A service socket in a drone's roof needs a cover that keeps rain out, opens with a finger and can't get lost.

It sits in a sunken well. From the centre of the socket's opening, on the well's floor, x forward and y outboard: the well's inner edge lies at y -8.5, from x -13 to 35; its outer edge at y 9, from x -8 to 21. The opening is 14 × 8 mm with 2 mm corners. A 2.6 mm hole at (23, -5) is there to retain the cover. The floor is 1.4 mm thick with 15 mm of free room below. The roof's surface stands 4.9 mm above the floor at the inner edge and falls to 2.3 mm at the outer one.

Opened, the cover must swing aside outboard, clear of the roof. Expect sun and -20 to 50 °C. We build 15,000 a year.

Silicone stays soft at -20 °C and stands sunlight, and it lets seal, hinge and retainer be one pressed piece.

A plug on the underside measures 14.4 × 8.4 mm, so it is squeezed 0.2 mm on each side of the opening. It reaches 2.5 mm down, past the 1.4 mm floor. The body fills the well with 0.3 mm of play all round, and its top follows the roof's slope.

The retainer is a 2.4 mm stem that turns freely in the 2.6 mm hole. Its barb, 3.4 mm across, is pulled through once and then stops the cover after 7 mm of lift. By then the plug is above the outer roof, and the cover can swing aside on the stem.

At 2.4 mm all the way up, the stem would leave a gap of 0.1 mm all round, which lets in rain that stands in the well. So its top 2 mm is 3 mm across and tapers to 2.4 mm over the next 1 mm. Shut, it plugs the hole with 0.2 mm of squeeze on each side; lifted, the thick part is clear of the hole and the stem turns.

The barb's tip alone would jam 1.3 mm into the 1.4 mm floor, which leaves nothing to pull. So it ends in a tail, 2 mm across and 15 mm long, that is pulled from beneath before the roof is fitted and then cut off at the tip. The shut cover's stem then ends 10 mm below the floor, within the 15 mm of free room; with its tail it would need 25 mm.

A tab, 10 mm wide and 1.8 mm thick, reaches 4 mm past the well's outer edge. The falling roof leaves over 1 mm beneath it for a fingernail.

The part in CadQuery (millimetres):

```python
"""Left port cover. The centre of the socket's opening, on the well's floor, lies at (-1, 47, 404); x points forward, y outboard and z up."""

import cadquery as cq

WALL = 1.8
ROOF_EDGE = 405.5
ROOF_TOP = 409.3
ROOF_HALF = [(136, 30.5, 14), (96.5, 67, 14), (-117, 67, 9), (-127, 40, 14)]
CROWN_HALF = [(121, 27, 6), (106, 36, 6), (-108, 36, 4), (-111, 28, 6)]
WELL_FLOOR = 404
COVER_HALF = [(-14, 38.5, 1.5), (34, 38.5, 1), (20, 56, 3), (-9, 56, 3)]
COVER_TAB, COVER_STEM, COVER_LIFT = (0, 10, 50, 60), (22, 42), 7  # a tab to pull, and a barbed stem on which the cover swings aside
USB = (-1, 47)

rise = (ROOF_TOP - ROOF_EDGE) / (ROOF_HALF[1][1] - 6 - CROWN_HALF[1][1])
barb = WELL_FLOOR - 1.4 - COVER_LIFT

cover = (
    cq.Workplane("XY", origin=(0, 0, WELL_FLOOR))
    .polyline([(x, y) for x, y, r in COVER_HALF])
    .close()
    .offset2D(-0.3)
    .extrude(ROOF_TOP + 1 - WELL_FLOOR)
    .edges("|Z and <X").fillet(COVER_HALF[0][2] - 0.3)
    .edges("|Z and >X").fillet(COVER_HALF[1][2] - 0.3)
    .edges("|Z and >Y").fillet(COVER_HALF[2][2] - 0.3)
)
above_roof = (
    cq.Workplane("YZ", origin=(-20, 0, 0))
    .polyline([(36, ROOF_TOP + 0.4), (60, ROOF_TOP + 0.4 - 24 * rise), (60, 415), (36, 415)])
    .close()
    .extrude(60)
)
plug = (
    cq.Workplane("XY", origin=(*USB, WELL_FLOOR))
    .rect(14.4, 8.4)
    .extrude(-2.5)
    .edges("|Z").fillet(2.2)
)  # plug, 0.4 over its hole

x0, x1, y0, y1 = COVER_TAB
tab_root = cq.Workplane("XY", origin=(x0, y0, WELL_FLOOR)).box(
    x1 - x0, COVER_HALF[-1][1] - 0.3 - y0, ROOF_TOP - WALL - WELL_FLOOR, centered=False
)
tab = (
    cq.Workplane("XY", origin=(x0, y0, ROOF_TOP - WALL))
    .box(x1 - x0, y1 - y0, WALL, centered=False)
    .edges("|Z").fillet(2)
)
stem = (
    cq.Workplane("XZ", origin=(*COVER_STEM, 0))
    .polyline([
        (0, WELL_FLOOR), (1.5, WELL_FLOOR), (1.5, WELL_FLOOR - 2), (1.2, WELL_FLOOR - 3), (1.2, barb),
        (1.7, barb), (1, barb - 3), (1, barb - 18), (0, barb - 18),
    ])
    .close()
    .revolve(360, (0, 0), (0, 1))
)  # the thick top plugs the hole; the tail pulls the barb through, and is then cut off

result = cover.cut(above_roof).union(plug).union(tab_root).union(tab).union(stem)
```
